In a shop-floor robot, an upper steel deck stands on a lower chassis plate. This part holds the two apart at each of the two rear corners; other supports of the same length stand at the lead corners.

- Datum: top face of the chassis plate. The deck's underside lies 186 mm above it.
- Both plates have a 6.6 mm hole on the part's axis. The chassis plate is 6 mm thick, the deck 4 mm, and both are reached from outside.
- Worst load, with full trays and a shopper leaning on one: 150 N along the axis, and 15 N sideways at the deck.
- The deck must come off and go back on for repairs.
- Dry indoor air.
- 2,000 a year.

The part is a spacer with a thread at each end. I make it from 16 mm round 6061-T6 bar, faced to 186 mm and tapped in the lathe, so the length that keeps the deck level comes from two turned faces.

The 6.6 mm holes call for M6. Screws 16 mm long engage 10 mm through the chassis plate and 12 mm through the deck. The threads are 16 mm deep in holes of 18 mm, so a screw cannot bottom before it clamps.

Strength doesn't set the diameter: 15 N x 186 mm on about 394 mm³ is 7 MPa. The seat does. A 16 mm end leaves a ring about 4 mm wide round the plate's hole, inside a 0.5 mm chamfer. As a cantilever the post would give 0.15 mm under the side load.

CAD program (OpenSCAD, mm):

```openscad
// Frame post.

$fn = 96;

LEAD_IN = 0.5;
PLATE_Z = 104;
CHASSIS_T = 6;
PLATE_TOP = PLATE_Z + CHASSIS_T;
DECK_Z = 296;
POST_D = 16;
POST_LENGTH = DECK_Z - PLATE_TOP;
THREAD = 6;
THREAD_DEPTH = 16;
eps = 0.01;

// Tapped hole from z0 to z1 that ends in the drill's point.
module blind_hole(d, z0, z1) {
    dir = sign(z1 - z0);
    rotate_extrude()
        polygon([
            [0, z0 - dir * eps],
            [d / 2, z0 - dir * eps],
            [d / 2, z1],
            [0, z1 + dir * 0.15 * d]
        ]);
}

module post_section(d, length) {
    r = d / 2;
    polygon([
        [0, 0],
        [r - LEAD_IN, 0],
        [r, LEAD_IN],
        [r, length - LEAD_IN],
        [r - LEAD_IN, length],
        [0, length]
    ]);
}

module threaded_post(d, length, thread, depth) {
    difference() {
        rotate_extrude() post_section(d, length);
        blind_hole(thread, 0, depth + 2);
        blind_hole(thread, length, length - depth - 2);
    }
}

threaded_post(POST_D, POST_LENGTH, THREAD, THREAD_DEPTH);
```
